Two of these, joined at their wide ends, form the widened body round the top jet of an oil diffusion pump. Distances are from the inlet face.
- The pair fills the length from 10 to 266 mm. At both ends it meets parts of 193 mm bore; the outside there is 197 mm.
- A cold cap, 104 mm in diameter, hangs on the axis with its lip at 69 mm. It tapers to about 80 mm at its top, which is at 9 mm. The free ring round it must be no smaller than the 193 mm inlet.
- 3/4 inch nuts on a 241.3 mm circle are turned behind the inlet flange, whose back is at 19 mm.
- 8 mm copper water tube is wound outside. A copper lug, 15 mm wide, seats inside from 56 to 106 mm.
- Vacuum inside, 1 bar outside, and 460 mm of body without stiffening rings.
- The whole pump may weigh 35 kg.
- 800 a year.

In a straight 193 mm body the cold cap would leave 293 − 85 = 208 cm² for the gas. This half therefore widens from 193 to 254 mm inside. At the cap's lip the inside radius is 110 mm, and the ring is π × (11.02² − 5.2²) = 297 cm², slightly more than the inlet. Higher up the need is missed: at 30 mm, where the neck ends, the cap is 88 mm across and leaves 293 − 61 = 232 cm², a fifth less than the inlet. A wider neck cannot mend that, as the flange round the cap's top has a bore of 193 mm too. The cap's top must lie at 55 mm, where the inside radius is 104.7 mm and the ring is π × (10.47² − 4²) = 294 cm². The top jet stands inside the cap, so the cap cannot move alone. Both halves must instead get a rim 23 mm longer, which sets the inlet 46 mm farther from cap and jets, and the cap's arm must be bent anew to reach the lug. This adds about 1 kg to the pump, and the body, then 506 mm long, still buckles only at 14 bar. Until that is done, the pump's speed must be reckoned with 232 cm².

It is spun from 2 mm 304 sheet. The shape only ever widens toward the rim, so it comes off its former, and the inside corners are rounded to 20 mm. Thin sheet is strong enough: a plain cylinder of 128 mm radius and 460 mm length buckles at 0.92 × 193,000 × (2/128)^2.5 × 128/460 = 1.5 MPa, or 15 bar.

A straight neck of about 20 mm keeps the cone away from the flange's nuts. The cone is straight for about 70 mm, so the lug has one slope to sit on. The last 22 mm are cylindrical, and the two rims meet squarely for a butt weld.

The model, in CadQuery:

```python
"""Bulge half, with its narrow end on z = 0.

In the pump that end of the first half lies 10 mm from the inlet face. The second half is turned over, with its narrow end at 266 mm.
"""

import math

import cadquery as cq

BODY_R, BULGE_R, WALL = 98.5, 129, 2
BORE_R = BODY_R - WALL
BULGE_NECK, BULGE_CONE, BULGE_RIM, BULGE_BLEND = 24, 78, 26, 20  # the neck leaves room to turn the flange's 3/4 inch nuts
BULGE_H = BULGE_NECK + BULGE_CONE + BULGE_RIM

slope = math.atan2(BULGE_R - BODY_R, BULGE_CONE)  # of the cone, from the axis
blend = BULGE_BLEND * math.tan(slope / 2)  # from a corner to the ends of its arc
dx, dz = blend * math.sin(slope), blend * math.cos(slope)
wall_x, wall_z = WALL * math.cos(slope), -WALL * math.sin(slope)  # across the cone's sheet

inside_r = BULGE_R - WALL
cone_top = BULGE_H - BULGE_RIM

result = (
    cq.Workplane("XZ")
    # up the inside
    .moveTo(BORE_R, 0)
    .lineTo(BORE_R, BULGE_NECK - blend)
    .tangentArcPoint((BORE_R + dx, BULGE_NECK + dz), relative=False)
    .lineTo(inside_r - dx, cone_top - dz)
    .tangentArcPoint((inside_r, cone_top + blend), relative=False)
    .lineTo(inside_r, BULGE_H)
    # down the outside
    .lineTo(BULGE_R, BULGE_H)
    .lineTo(BULGE_R, cone_top + blend)
    .tangentArcPoint((inside_r - dx + wall_x, cone_top - dz + wall_z), relative=False)
    .lineTo(BORE_R + dx + wall_x, BULGE_NECK + dz + wall_z)
    .tangentArcPoint((BODY_R, BULGE_NECK - blend), relative=False)
    .lineTo(BODY_R, 0)
    .close()
    .revolve(360, (0, 0, 0), (0, 1, 0))
)
```
